The glass lid of a balance turns on two pegs behind the chamber's rear wall. Each peg needs a carrier, clamped between that wall and the rail beside it. The datum is the line of the rail's screws and the wall's back face.
- On the line, ahead of the back face: M3 screws at 13 and 28 mm, 3 mm dowels at 5 and 36 mm. The dowels place the rail and must stay free to do so.
- Peg axis: 12 mm behind the back face, 2 mm above the line. The peg is 6 mm across and held by an M3 screw.
- The wall reaches 43 mm ahead of its back face; its seat is milled to suit the carrier's thickness.
- Behind the wall, a cover's shoulder lies 8.3 mm below the line. The lid's underside is 8 mm above it.
- Pulling the lid off loads each peg with 20 N upward.
- Left and right are needed: 6,000 a year in all.

Everything lies in one plane, so a flat 2 mm plate of 304 stainless, laser-cut and tumbled, is enough. Being flat, it fits either side, and one drawing covers both.

The lower edge runs 8 mm below the screw line, just over the cover's shoulder, and rises behind the wall toward the peg. The top edge is 6.5 mm above the line, which leaves 1.5 mm under the lid. The plate ends 4 mm behind the peg's axis.

Twenty newtons at 12 mm make 240 N mm at the wall's edge. There the plate is 14.5 mm high, so the stress is 240 / (2 x 14.5² / 6) = 3.4 MPa. Stiffness in the clamp matters more than strength.

The dowel holes are 3.2 mm, so the 3 mm dowels pass freely and place only the rail. The screw holes are 3.4 mm, and the peg's is 3.2 mm.

CAD program (FreeCAD, mm):

```python
"""Hinge plate. Clamped between rear wall and rail, it carries one of the lid's pegs.

x runs to the rear from the pan's axis, y up from the table. The brief's datum,
the screw line at the wall's back face, is at x = 130, y = 347.
"""

import FreeCAD as App
import Part
from FreeCAD import Vector

DOWEL = 3
SLIDE_Z = 347
SLIDE_H = 16
RAIL_SCREWS = (102, 117)
RAIL_DOWELS = (94, 125)
WALL_FACE = 87
WALL_BACK = 130
HINGE_Y = 142
HINGE_Z = 349
HINGE_T = 2


def pane(corners, t, drilled=()):
    """A flat piece through corners (x, y, radius), with holes (x, y, d)."""
    points = [Vector(x, y, 0) for x, y, r in corners]
    outline = Part.makePolygon(points + points[:1])
    glass = Part.Face(outline).extrude(Vector(0, 0, t))
    for x, y, r in corners:
        middle = Vector(x, y, t / 2)
        edges = [e for e in glass.Edges if e.CenterOfMass.distanceToPoint(middle) < 1e-4]
        glass = glass.makeFillet(r, edges)
    for x, y, d in drilled:
        glass = glass.cut(Part.makeCylinder(d / 2, t + 2, Vector(x, y, -1)))
    return glass


front, back, low = WALL_FACE + 1, HINGE_Y + 4, SLIDE_Z - SLIDE_H / 2

result = pane([(front, low, 1), (WALL_BACK, low, 4), (back, HINGE_Z - 4, 4), (back, HINGE_Z + 4.5, 4), (front, HINGE_Z + 4.5, 1)], HINGE_T,
            [(HINGE_Y, HINGE_Z, 3.2)] + [(y, SLIDE_Z, 3.4) for y in RAIL_SCREWS] + [(y, SLIDE_Z, DOWEL + 0.2) for y in RAIL_DOWELS])
Part.show(result)
```
